This skirt closes the right rear lower corner of a sweeper, behind the wheel. Datum: ground under the rear axle's middle; x right, y forward, z up.

- It continues the body above, which ends at z = 370. There the flank is at x = 492 and the tail at y = −470.
- Downward, the flank leans out 10° and the tail 6°.
- The corner curve runs from x = 352 on the tail to y = −130 on the flank, with handles of 58%. Per mm down, it grows by 0.09 across and 0.10 along.
- A bin face, 600 wide, slides out beside it. The bin's wheels pass below, out to x = 331 and up to z = 135.
- It ends at y = −180, and is bonded to brackets inside.
- Knocks, grit, sun; at least 120 above ground.
- 100 a year.

This is a curved, slightly warped corner that has to match the body above it, at a hundred a year. Vacuum-formed ABS suits that: one simple mould, then routing to the outline. The shell is open toward the machine, so it lifts off the mould diagonally. A 4 mm wall takes knocks and gives the brackets a sound surface to bond to. Bare ABS turns brittle in the sun, so the outside is painted.

The inner edge is trimmed at x = 306, which leaves 6 mm beside the bin's face. The top stops at z = 369, 1 mm under the body.

The lower edge changes height. Beside the bin it stays at 200 mm, so the bin's wheels pass 65 mm below it. Round the corner it sweeps down to 140 mm along the flank, to cover more of the wheel bay. Large radii blend the two heights, with no sharp notch where a crack could start. The brackets are bonded on, so the skirt needs no holes.

The model, in CadQuery:

```python
"""Right rear skirt."""

import math
import cadquery as cq

BELT, KNEE = 370, 730  # heights: top of the skirts, start of the crown
HALF, TAIL = 492, -470  # half width and rear face at the belt
SIDE_LEAN, TAIL_LEAN = 10, 6
WALL = 4
TAIL_SEAM = -180
SKIRT_Z, SKIRT_TAIL_Z = 140, 200  # lower edge at the flanks and beside the hopper
TUBE_W = 40
RAIL_X = 286
TUNNEL = RAIL_X + TUBE_W / 2


def tan(angle):
    return math.tan(math.radians(angle))


CORNER_VIEW = cq.Plane(origin=(0, 0, 0), xDir=(1, 1, 0), normal=(1, -1, 0))


def corner(x, y, across, along, full=0.58):
    """Control points of the curve that rounds the corner (x, y) over across and along."""
    return [
        cq.Vector(x + across, y),
        cq.Vector(x + (1 - full) * across, y),
        cq.Vector(x, y + (1 - full) * along),
        cq.Vector(x, y + along),
    ]


def inner_corner(outer, below, rise, wall):
    """The corner that leaves an even wall under outer, one wall lower; below is the same corner, lower by rise."""

    def at(t):
        weights = [math.comb(3, k) * t**k * (1 - t) ** (3 - k) for k in range(4)]
        tangent = cq.Vector(0, 0, 0)
        for k in range(3):
            tangent = tangent + (outer[k + 1] - outer[k]) * (math.comb(2, k) * t**k * (1 - t) ** (2 - k))
        inward = cq.Vector(-tangent.y, tangent.x).normalized()
        run = sum(w * (p - q).dot(inward) for w, p, q in zip(weights, outer, below))
        return weights, inward, wall * math.tan(math.atan2(rise, run) / 2)

    first, last = (inward * inset for _, inward, inset in map(at, (0, 1)))
    (a, b, e), (c, d, f) = (
        (w[1] * n.x, w[2] * n.y, inset - n.dot(first * (w[0] + w[1]) + last * (w[2] + w[3])))
        for w, n, inset in map(at, (0.3, 0.7))
    )
    det = a * d - b * c
    slide_x, slide_y = (e * d - b * f) / det, (a * f - e * c) / det
    shifts = (first, first + cq.Vector(slide_x, 0), last + cq.Vector(0, slide_y), last)
    return [p + shift for p, shift in zip(outer, shifts)]


def skin_corner(z):
    """The right rear corner of the body at a height below the knee."""
    rise = z - BELT
    return corner(
        HALF - rise * tan(SIDE_LEAN),
        TAIL + rise * tan(TAIL_LEAN),
        -(140 - 0.09 * rise),
        340 - 0.1 * rise,
    )


def plan(z, points):
    """The right rear quarter of a level section."""
    start, end = points[0], points[-1]
    return (
        cq.Workplane("XY", origin=(0, 0, z))
        .moveTo(0, 0)
        .lineTo(0, start.y)
        .lineTo(start.x, start.y)
        .bezier([(p.x, p.y) for p in points])
        .lineTo(end.x, 0)
        .close()
        .val()
    )


def skin(wall=0):
    """The right rear quarter of the body below the knee or, with a wall, the room inside it."""
    sections = []
    for level in (80, KNEE):
        below = level - 0.0001
        points = inner_corner(skin_corner(level), skin_corner(below), level - below, wall)
        sections.append(plan(level - wall, points))
    return cq.Workplane(obj=cq.Solid.makeLoft(sections, True))


def skirt_sweep():
    """What is trimmed from a rear skirt's lower edge, seen across the corner."""
    return (
        cq.Sketch()
        .polygon(
            [
                (-180, 100),
                (190, 100),
                (190, SKIRT_Z - 8),
                (50, SKIRT_Z + 16),
                (-75, SKIRT_TAIL_Z),
                (-180, SKIRT_TAIL_Z),
                (-180, 100),
            ]
        )
        .vertices(cq.selectors.NearestToPointSelector((-75, SKIRT_TAIL_Z, 0)))
        .fillet(60)
        .reset()
        .vertices(cq.selectors.NearestToPointSelector((50, SKIRT_Z + 16, 0)))
        .fillet(200)
        .reset()
    )


def make_right_rear_skirt():
    span = (
        cq.Workplane("XY")
        .box(600 - TUNNEL, TAIL_SEAM + 600, BELT - 1 - SKIRT_Z, centered=False)
        .translate((TUNNEL, -600, SKIRT_Z))
    )
    trim = cq.Workplane(CORNER_VIEW).workplane(offset=300).placeSketch(skirt_sweep()).extrude(500)
    return skin().intersect(span).cut(skin(WALL)).cut(trim)


result = make_right_rear_skirt()
```
